The rail of a pipetting-deck carrier in a 22.5 mm track holds three round-ended troughs upright, drains spills, is wiped with ethanol, and at a finger grip within 25 mm of its front takes 50 N pulls or the full 14.7 N, centred 246 mm back. In mm from the lower front edge, troughs centre at 83, 246 and 409, keels 25.5 up, with 120° V floors 129.5 straight and bodies 148.6 x 19.1 at 50 up; six foot bosses, 6.9 wide and 1.5 high, stand every 93 from 16, 2.1 right of centre, the fourth round, the rest 9.5 long and drifting 1.5, with M3 screws reaching 7 up. The rear, at 497, takes a 6 x 3 magnet 19 up, a catch slot 2.5 high, 5 deep, from 3.5 up, recesses 6 x 8 x 1.5 at 8.5, and on its right side a 9.5 x 33 barcode, centred at 491.5 and 31.5 up; 1,000 yearly.

Carrying the full weight by the front sets the material. 14.7 N about 266 mm from the hook's lip gives 3.9 N m, or about 120 MPa in a lip 22 mm wide and 3 mm thick. 6061-T6 yields at about 240 MPa. The hook is milled in one piece with the rail, so no joint carries that moment.

At 1,000 a year, bar stock is sawn and milled all over. The rail is 22 mm wide, and 19.5 mm pockets leave 1.25 mm side walls, stiffened at the foot by a 3 mm radius. Troughs get 0.2 mm a side, a 0.5 mm lead-in and a V seat 131.5 mm straight, longer than theirs so that they never ride up its ends. A 5 mm drain runs down from each seat.

Sockets are 7 mm wide; five are 12.6 mm long to let the bosses drift.  The barcode gets a 0.2 mm bed, out of reach of neighbouring carriers.

The model, in build123d:

```python
"""Rail. Origin: middle of the lower front edge."""

from math import radians, tan
from build123d import *

TROUGH_H = 91.5
STRAIGHT = 129.5  # between the centres of the round ends
VEE = 120
KEEL_W = 3
TROUGHS, FIRST_TROUGH, TROUGH_PITCH, TROUGH_PROUD = 3, 83, 163, 67
RAIL_L, RAIL_W, RAIL_H = 497, 22, 50  # length and width are the standard's for one 22.5 deck track
EDGE = 0.3
HOOK_OUT, HOOK_DROP, HOOK_R, HOOK_TIP_R = 22, 21, 13, 1
FINGER_R, HOOK_T = 9.5, 3.5
POCKET_W, LEAD_IN = 19.5, 0.5
POCKET_DEPTH, POCKET_R = 22, 3  # the radius carries the thin side walls
END_PLAY, SEAT_PLAY = 1.2, 2  # a pocket has room for a long, warm or tilted trough, and stops it short of the V seat's sloping ends
DRAIN_D = 5  # from the middle of each seat, where it also clears the stub of the trough's gate
SLOT_Z, SLOT_W, SLOT_DEPTH = 3.5, 2.5, 5  # rear catch
RECESS_Z, RECESS_W, RECESS_L, RECESS_DEPTH = 8.5, 6, 8, 1.5
MAGNET_Z = 19
MAGNET_BORE, MAGNET_DEPTH, DRILL_POINT = 6.2, 4, 118  # north pole outward, potted over with its epoxy
SCREWS, SCREW_PITCH, DATUM = 6, 93, 3  # the fourth boss is round and places the foot lengthwise
SOCKET_W = 7
SOCKET_DEPTH = 1.5
GROWTH = 1.5  # room each way in the other sockets and holes, for the foot's scatter and expansion
SCREW_D = 3
SCREW_HOLE = 3.4
TAP_DRILL, TAP_DEPTH, DRILL_DEPTH = 2.5, 9.5, 12
RACK_W = 4.2
BED_X, BED_Z, BED_DEPTH, BED_R = 483.5, 13, 0.2, 3  # the barcode lies sunk in the right side, at the rear
VEE_SLOPE = tan(radians(90 - VEE / 2))
KEEL_Z = RAIL_H + TROUGH_PROUD - TROUGH_H  # above the rail's underside
SEAT_Z = KEEL_Z - KEEL_W / 2 * VEE_SLOPE  # apex of the V seat
FINGER_Z = RAIL_H - HOOK_T - FINGER_R
POCKET_STRAIGHT, SEAT_STRAIGHT = STRAIGHT + END_PLAY, STRAIGHT + SEAT_PLAY
POCKET_Z = RAIL_H - POCKET_DEPTH
POCKET_X = [FIRST_TROUGH + i * TROUGH_PITCH for i in range(TROUGHS)]
SCREW_X = [RAIL_L / 2 + (i - (SCREWS - 1) / 2) * SCREW_PITCH for i in range(SCREWS)]
SCREW_Y = -RACK_W / 2  # the foot's bosses stand half the width of its rack right of centre
SLOT_X = [x for x in SCREW_X if x != SCREW_X[DATUM]]
SLOT_STRAIGHT = SCREW_D + 2 * GROWTH - SCREW_HOLE
SOCKET_STRAIGHT = SLOT_STRAIGHT + 2 * GROWTH
UP = (Align.CENTER, Align.CENTER, Align.MIN)


def drill_point(d):
    return d / 2 / tan(radians(DRILL_POINT / 2))


def blind_hole(d, depth):
    """A drilled hole along +z, with its point."""
    with BuildPart() as hole:
        with BuildSketch(Plane.XZ):
            Polygon((0, 0), (d / 2, 0), (d / 2, depth), (0, depth + drill_point(d)), align=None)
        revolve(axis=Axis.Z)
    return hole.part


def at_screws(width, straight):
    """A circle at the datum screw, and a slot at each of the others."""
    with BuildSketch() as outlines:
        with Locations((SCREW_X[DATUM], SCREW_Y)):
            Circle(width / 2)
        with Locations([(x, SCREW_Y) for x in SLOT_X]):
            SlotCenterToCenter(straight, width)
    return outlines.sketch


def round_ended(points, blend=0, straight=STRAIGHT):
    """A half section (radius, height) carried along both straights and round both ends; blend rounds its third corner."""
    with BuildPart() as solid:
        with BuildSketch(Plane.YZ.offset(straight / 2)) as half:
            Polygon(*points, align=None)
            if blend:
                fillet(half.vertices().sort_by_distance(points[2])[0], blend)
        revolve(axis=Axis((straight / 2, 0, 0), (0, 0, -1)), revolution_arc=180)
        extrude(half.sketch, amount=straight, dir=(-1, 0, 0))
        add(solid.part.rotate(Axis.Z, 180))
    return solid.part


tip_z = RAIL_H - HOOK_DROP
with BuildPart() as rail:
    with BuildSketch(Plane.XZ) as side:
        with BuildLine():
            Polyline((0, FINGER_Z), (0, 0), (RAIL_L, 0), (RAIL_L, RAIL_H), (-HOOK_OUT, RAIL_H),
                     (-HOOK_OUT, tip_z), (-2 * FINGER_R, tip_z), (-2 * FINGER_R, FINGER_Z))
            CenterArc((-FINGER_R, FINGER_Z), FINGER_R, 0, 180)
        make_face()
        fillet(side.vertices().group_by(Axis.X)[0].sort_by(Axis.Y)[-1], HOOK_R)
        fillet(side.vertices().filter_by_position(Axis.Y, tip_z - 1, tip_z + 1), HOOK_TIP_R)
    extrude(amount=RAIL_W / 2, both=True)
    chamfer(rail.faces().filter_by(Axis.Y).edges(), EDGE)

    # Pockets, each with a lead-in, a V seat and a drain
    with BuildSketch(Plane.XY.offset(RAIL_H)):
        with Locations([(x, 0) for x in POCKET_X]):
            SlotCenterToCenter(POCKET_STRAIGHT, POCKET_W)
    extrude(amount=-POCKET_DEPTH, mode=Mode.SUBTRACT)
    fillet(rail.edges(Select.LAST).group_by(Axis.Z)[0], POCKET_R)
    chamfer([e for w in rail.faces().sort_by(Axis.Z)[-1].inner_wires() for e in w.edges()], LEAD_IN)
    seat = round_ended([(0, SEAT_Z), ((POCKET_Z - SEAT_Z) / VEE_SLOPE, POCKET_Z), (0, POCKET_Z)], straight=SEAT_STRAIGHT)
    with Locations([(x, 0) for x in POCKET_X]):
        add(seat, mode=Mode.SUBTRACT)
        Cylinder(DRAIN_D / 2, POCKET_Z, align=UP, mode=Mode.SUBTRACT)

    # Rear catch: a slot across, and a recess in each side above it
    with Locations((RAIL_L, 0, SLOT_Z)):
        Box(2 * SLOT_DEPTH, RAIL_W, SLOT_W, align=UP, mode=Mode.SUBTRACT)
    with BuildSketch(Plane.XZ.offset(RAIL_W / 2), Plane.XZ.offset(-RAIL_W / 2)):
        with Locations((RAIL_L, RECESS_Z)):
            SlotOverall(2 * RECESS_L, RECESS_W)
    extrude(amount=RECESS_DEPTH, both=True, mode=Mode.SUBTRACT)

    # Bed of the barcode label, open to the top and the rear
    with BuildSketch(Plane.XZ.offset(RAIL_W / 2)), Locations((RAIL_L, RAIL_H)):
        RectangleRounded(2 * (RAIL_L - BED_X), 2 * (RAIL_H - BED_Z), BED_R)
    extrude(amount=-BED_DEPTH, mode=Mode.SUBTRACT)

    # Sockets for the foot's bosses, magnet bore and tapped holes
    extrude(at_screws(SOCKET_W, SOCKET_STRAIGHT), SOCKET_DEPTH, mode=Mode.SUBTRACT)
    with Locations(Location((RAIL_L, 0, MAGNET_Z), (0, -90, 0))):
        add(blind_hole(MAGNET_BORE, MAGNET_DEPTH), mode=Mode.SUBTRACT)
    with Locations([(x, SCREW_Y) for x in SCREW_X]):
        add(blind_hole(TAP_DRILL, DRILL_DEPTH), mode=Mode.SUBTRACT)
        Cylinder(SCREW_D / 2, TAP_DEPTH, align=UP, mode=Mode.SUBTRACT)

result = rail.part
```
